- What it does: houses a status display, a radio board and an antenna on the side of a camera head's fixed drum.
- Datum: the drum's axis and top face; heights downward are negative.
- Drum: 126 mm across. Two M4 threads in its 4.5 mm wall at heights -42 and -20, one above the other, with a 9 mm lead hole between them. Three grooves, 1 mm deep and 2 mm high, run round the drum; their lower edges are at -15, -9 and -4.
- Below -50 a ring on the drum reaches 66 mm radius.
- An arm sweeps overhead. Its underside is at about +9 at 65 mm radius and rises to about +23 at 104 mm.
- Display: 19.4 × 27.4 × 3 mm, readable from one side. Radio board: 22 × 18 × 4 mm. Antenna stem: 7.8 mm, pointing outward.
- Outdoors, light rain, knocks.
- 20 a year.

Twenty a year of a hollow shape with a curved back suits sintered PA12, which needs no tool.

The pod's body is 40 mm wide and stands 39 mm out from the drum. Its back is cut to the drum's 63 mm radius and left open, so the drum closes it and no lid is needed. The lead comes in through the drum's own hole. Lower down the back steps out to 66.5 mm for the ring. The top slopes up outward, following the arm's underside.

Rain on that slope runs back to the joint with the drum, and the drum's three grooves would lead it under the pod's edges into the cavity, where nothing else keeps it off the radio board. So before the pod is screwed on, its back gets a 3 mm bead of neutral-cure silicone along the top and down both sides as far as the ring, which the screws press into the grooves. What squeezes out on top is wiped off, clear of the arm. The bottom stays open at the ring as a drain. Taking the pod off cuts the bead, and a new one is then laid.

The outer wall is 3 mm. The display lies in a recess of 20 × 28 mm, 3 mm deep, so it ends flush; a 5 mm hole behind it takes its leads. An 8 mm hole in the outer wall takes the antenna.

Two 11 mm bosses run through the cavity to the drum. Their 8 mm counterbores leave 8 mm of nylon under the heads, so M4 × 12 screws reach 4 mm into the drum's wall.

CAD program (build123d, mm):

```python
"""Display pod. The drum's axis is z, and its top face lies at z = 250 (PAN_Z); the pod points to -x and its display to -y."""

from math import hypot
from build123d import *

PAN_Z = 250
DRUM_R = 63
POD_SCREWS_Z = (208, 230)
WAY = {"x": Vector(1, 0, 0), "y": Vector(0, 1, 0), "z": Vector(0, 0, 1)}
WAY |= {"-" + name: -way for name, way in WAY.items()}
SKETCH_PLANE = {"x": Plane.YZ, "y": Plane.XZ, "z": Plane.XY}


def outline(*corners):
    """A polygon of corners (u, v), or (u, v, radius) where it is rounded."""
    face = Face(Wire.make_polygon([corner[:2] for corner in corners]))
    for u, v, radius in (corner for corner in corners if len(corner) == 3 and corner[2]):
        face = face.fillet_2d(radius, [min(face.vertices(), key=lambda vertex: hypot(vertex.X - u, vertex.Y - v))])
    return face


def rect(u0, u1, v0, v1, r=0):
    return outline((u0, v0, r), (u1, v0, r), (u1, v1, r), (u0, v1, r))


def discs(d, centres=((0, 0),)):
    with BuildSketch(mode=Mode.PRIVATE) as sketch:
        with Locations(*centres):
            Circle(d / 2)
    return sketch.sketch


def pad(sketch, axis, a, b, mode=Mode.ADD):
    """Extrudes a sketch along an axis from a to b."""
    return extrude(sketch.moved(Pos(WAY[axis] * min(a, b)) * SKETCH_PLANE[axis].location), abs(b - a), dir=WAY[axis], mode=mode)


def cut(sketch, axis, a, b):
    pad(sketch, axis, a, b, Mode.SUBTRACT)


def turn(profile, axis="z", centres=((0, 0),), mode=Mode.ADD):
    """Revolves a profile of (radius, place along the axis) about each centre."""
    body = revolve(outline(*profile).moved(Plane.XZ.location), Axis.Z, mode=Mode.PRIVATE)
    places = [Plane(SKETCH_PLANE[axis].from_local_coords(centre), z_dir=WAY[axis]).location for centre in centres]
    return add([body.moved(place) for place in places], mode=mode)


def holes(d, centres, axis, a, b, sink=0):
    """Holes from a to b; sink is the diameter of a 90 degree countersink at a."""
    mouth = [(sink / 2, a), (d / 2, a + (sink - d) / 2 * (1 if b > a else -1))] if sink else [(d / 2, a)]
    turn([(0, a), *mouth, (d / 2, b), (0, b)], axis, centres, Mode.SUBTRACT)


screws = [(0, z) for z in POD_SCREWS_Z]
with BuildPart() as part:
    pad(outline((-55, 190), (-70, 194, 3), (-102, 214, 3), (-102, 266, 3), (-70, 254, 3), (-55, 246)), "y", -20, 20)
    cut(outline((-50, 193), (-69, 197), (-99, 216), (-99, 261), (-70, 251), (-50, 240)), "y", -15, 17)
    pad(discs(11, screws), "x", -100, -55)
    pad(outline((-99, 251.5, 1), (-76, 251.5, 1), (-76, 255, 1), (-99, 263.5, 1)), "y", -21.5, -20)
    pad(rect(-74, -66, 226, 244, 2), "y", -22, -20)
    cut(discs(2 * DRUM_R), "z", 180, 270)  # the back, sealed to the drum with silicone along its top and sides
    cut(discs(2 * DRUM_R + 7), "z", 180, PAN_Z - 49.7)
    holes(4.5, screws, "x", -102, -55)
    holes(8, screws, "x", -102, -DRUM_R - 8)
    cut(rect(-96, -76, 222, 250), "y", -20, -17)
    cut(rect(-96, -85, 253, 257, 1), "y", -21.5, -20.5)
    holes(5, [(-86, 243)], "y", -20, -14)
    holes(8, [(0, 255)], "x", -102, -96)

result = part.part
```
